Each jaw of an air gripper needs a part that links a piston rod and a rack to the jaw and its guide.

- Datum: the tool flange's centre; y sideways, z outward.
- Rod: neck 8 mm in diameter, at y = 0, z = 53.5. Rack: neck with flats 6 mm apart, at y = −30.5, z = 69 on one side of the gripper and 45 on the other. Both necks are 8.6 mm long, must float, and are entered sideways.
- Guide slide: three M6 screws at z = 108; y = 9, 21, 33 on one side, −9, −21, −33 on the other.
- Jaw: four M6 × 12 screws at y = ±11 and ±33, z = 124. Its lower edge bears at z = 82, and pockets 6.5 mm deep in the face that meets this part take the heads of the guide slide's screws.
- On one side a valve fills y = 14 to 40, up to z = 77.5.
- Load: the rod pulls 835 N; the jaw grips at z = 186.
- Wet grit.
- 3,000 a year, one design for both sides.

One flat plate can do all this, so it is laser-cut from 8 mm S355, then drilled and tapped in a jig. The 8.6 mm necks set the thickness: 0.6 mm is left for thick plate and paint.

Two slots open at the lower edge, 8.6 mm wide for the rod and 6.6 mm for the rack. The plate drops over both necks, and the play keeps side load off their seals. The rack's slot runs up to z = 75.3 and so takes either rack height. Six guide holes, of which three are used, and a corner cut away for the valve let the same plate serve both sides.

The weakest section is the line of guide holes, 80 − 6 × 6.6 = 40.4 mm wide. Rod and jaw edge bend it with 835 × 0.0545 + 1,233 × 0.026 = 78 N m. Over 40.4 × 8²/6 = 431 mm³ that is 180 MPa, half the steel's yield.

The part in build123d (millimetres):

```python
"""Yoke, drawn flat: x is the brief's y and y is its z, both from the flange's centre; z runs through the plate."""

import math
from typing import NamedTuple
from build123d import *

class Holes(NamedTuple):
    """Like holes in the face that looks along `face` at `level`; points are on the piece's other two axes, in the order x, y, z."""
    face: str
    level: float
    points: list
    d: float
    depth: float
    kind: str = "drill"  # drill, tap, ream, mill (a circled pocket) or fit (a finished seat)
    blind: bool = False
    sink: tuple = ()  # a counterbore's diameter and depth; depth counts from the face


def grid(us, vs):
    return [(u, v) for u in us for v in vs]


def both(size, middle=0):
    return middle - size, middle + size


PITCH = {3: 0.5, 4: 0.7, 5: 0.8, 6: 1, 8: 1.25, 10: 1.5, 12: 1.75, 14: 2, 16: 1.5, 25: 1.5}  # ISO 261; M16 and M25 are gland threads to EN 60423
CLEAR = {3: 3.4, 4: 4.5, 5: 5.5, 6: 6.6, 8: 9, 10: 11, 12: 13.5, 14: 15.5}  # ISO 273, medium
RUN_OUT = 3  # pitches that a blind tap hole is drilled past its thread
LEAD_IN = 0.5
GASKET = 1.2
BODY_HALF = (50, 40)
BODY_Z = (28, 79)
CYLINDER_Z = sum(BODY_Z) / 2
END_CAP_THICK = 10
CAP_X = BODY_HALF[0] + GASKET, BODY_HALF[0] + GASKET + END_CAP_THICK
YOKE_THICK = 8
YOKE_Z = (40, 132)
YOKE_PLAY = 0.15
YOKE_X = CAP_X[1], CAP_X[1] + YOKE_THICK  # what moves with a jaw is dimensioned shut
ROD_NECK = 8
RACK_MODULE = 1
JAW_PINION_TEETH = 18
RACK_NECK = 6
RACK_PITCH_Z = 3
RACK_Y = -30.5
JAW_PINION_Z = 57
RACK_Z = both(RACK_MODULE * JAW_PINION_TEETH / 2 + RACK_PITCH_Z, JAW_PINION_Z)
RAIL_Y = 21
SLIDE_X = (-48, YOKE_X[0])
VALVE_AT = (27, CYLINDER_Z)
VALVE_SIZE = (26, 48)
SLIDE_TAPS = Holes("+X", SLIDE_X[1], grid([108], (-12, 0, 12)), 6, 14, "tap", True)
YOKE_SCREWS = [(RAIL_Y + y, z) for z, y in SLIDE_TAPS.points]
YOKE_HOLES = Holes("+Z", YOKE_THICK, [(side * y, z) for side in (1, -1) for y, z in YOKE_SCREWS], CLEAR[6], YOKE_THICK)  # one yoke fits either jaw
YOKE_TAPS = Holes("+Z", YOKE_THICK, grid((-33, -11, 11, 33), [124]), 6, YOKE_THICK, "tap")


def way(face):
    return Vector(*(float(face[0] + "1") * (axis == face[1]) for axis in "XYZ"))


def spot(face, level, point=(0, 0)):
    place = list(point[:2])
    place.insert("XYZ".index(face[-1]), level)
    return Vector(*place)


def seat(face, level, point=(0, 0), turn=0):
    """The place on a face at which z points out of it."""
    return Location(Plane(spot(face, level, point), x_dir=(0, 1, 0) if face[1] == "X" else (1, 0, 0), z_dir=way(face))) * Rot(0, 0, turn)


def tangents(circles):
    """Where a band, led anticlockwise round circles (u, v, r), meets and leaves each; a negative r is a hollow."""
    normals = []
    for (u, v, r), (u2, v2, r2) in zip(circles, circles[1:] + circles[:1]):
        angle = math.atan2(v2 - v, u2 - u) - math.acos((r - r2) / math.hypot(u2 - u, v2 - v))
        normals.append(angle)
    return [(normals[k - 1], normals[k]) for k in range(len(circles))]


def outline(circles, axis="Z", level=0):
    """The face inside that band, square to the axis at that level."""
    if len(circles) == 1:
        return Face(Wire.make_circle(circles[0][2], Plane(seat("+" + axis, level, circles[0], 15))))
    arcs, ends = [], []
    for (u, v, r), (a, b) in zip(circles, tangents(circles)):
        sweep = (b - a) % math.tau if r > 0 else -((a - b) % math.tau)
        points = [spot(axis, level, (u + r * math.cos(t), v + r * math.sin(t))) for t in (a, a + sweep / 2, b)]
        arcs.append([Edge.make_three_point_arc(*points)] if r else [])
        ends.append(points[::2])
    return Face(Wire([edge for k, arc in enumerate(arcs) for edge in (*arc, Edge.make_line(ends[k][1], ends[(k + 1) % len(ends)][0]))]))


def cornered(corners):
    """The circles of a polygon whose corners (u, v) or (u, v, radius) are sharp or rounded."""
    if sum(a[0] * b[1] - b[0] * a[1] for a, b in zip(corners, corners[1:] + corners[:1])) < 0:
        corners = corners[::-1]
    circles = []
    for before, corner, after in zip(corners[-1:] + corners, corners, corners[1:] + corners[:1]):
        here, r = Vector(*corner[:2]), sum(corner[2:])
        a, b = (Vector(*before[:2]) - here).normalized(), (Vector(*after[:2]) - here).normalized()
        centre = here + (a + b) * (r / abs(a.cross(b).Z)) if r else here
        circles.append((centre.X, centre.Y, math.copysign(r, b.cross(a).Z)))
    return circles


def turned(profile, at=Location()):
    """A profile of (radius, z) corners, revolved about the z of that place."""
    return Solid.revolve(outline(cornered(profile), "Y"), 360, Axis.Z).moved(at)


def cut(*tools):
    add(list(tools), mode=Mode.SUBTRACT)


def tap_drill(d):
    return round(d - PITCH[d] + 0.01, 1)


def hole_shape(h):
    r, sunk = h.d / 2, h.sink[1] if h.sink else 0
    mouth = [(h.sink[0] / 2, 0), (h.sink[0] / 2, -sunk)] if h.sink else []
    mouth += [(r + LEAD_IN, -sunk), (r, -sunk - LEAD_IN)] if h.kind == "fit" else [(r, -sunk)]
    foot = [(0, -h.depth)]
    if h.blind and h.kind in ("tap", "ream"):
        core, deep = (tap_drill(h.d) / 2, h.depth + RUN_OUT * PITCH[h.d]) if h.kind == "tap" else (r - 0.1, h.depth + 0.6)
        foot = [(core, -h.depth), (core, -deep), (0, -deep - core * math.tan(math.radians(20)))]
    return turned([(0, 0), *mouth, (r, -h.depth), *foot])


def drill(*patterns):
    for h in patterns:
        shape = hole_shape(h)
        cut(*[shape.moved(seat(h.face, h.level, p, 7)) for p in h.points])


def fork(y, z, neck):
    """The corners of a slot that opens at the yoke's low edge, and straddles a neck at that place."""
    half = neck / 2 + 2 * YOKE_PLAY
    return [(y - half, YOKE_Z[0], 1), (y - half, z + half, neck / 2), (y + half, z + half, neck / 2), (y + half, YOKE_Z[0], 1)]


VALVE_NOTCH = VALVE_AT[0] - VALVE_SIZE[0] / 2 - 1.5, VALVE_AT[1] + VALVE_SIZE[1] / 2 + 1.5
YOKE_OUTLINE = cornered([(-BODY_HALF[1], YOKE_Z[1], 6), (-BODY_HALF[1], YOKE_Z[0], 4), *fork(RACK_Y, RACK_Z[1] + RACK_NECK / 2, RACK_NECK), *fork(0, CYLINDER_Z, ROD_NECK),
                         (VALVE_NOTCH[0], YOKE_Z[0], 4), (*VALVE_NOTCH, 4), (BODY_HALF[1], VALVE_NOTCH[1], 2), (BODY_HALF[1], YOKE_Z[1], 6)])

with BuildPart() as yoke:
    extrude(outline(YOKE_OUTLINE), YOKE_THICK, dir=(0, 0, 1))
    drill(YOKE_HOLES, YOKE_TAPS)

result = yoke.part
```
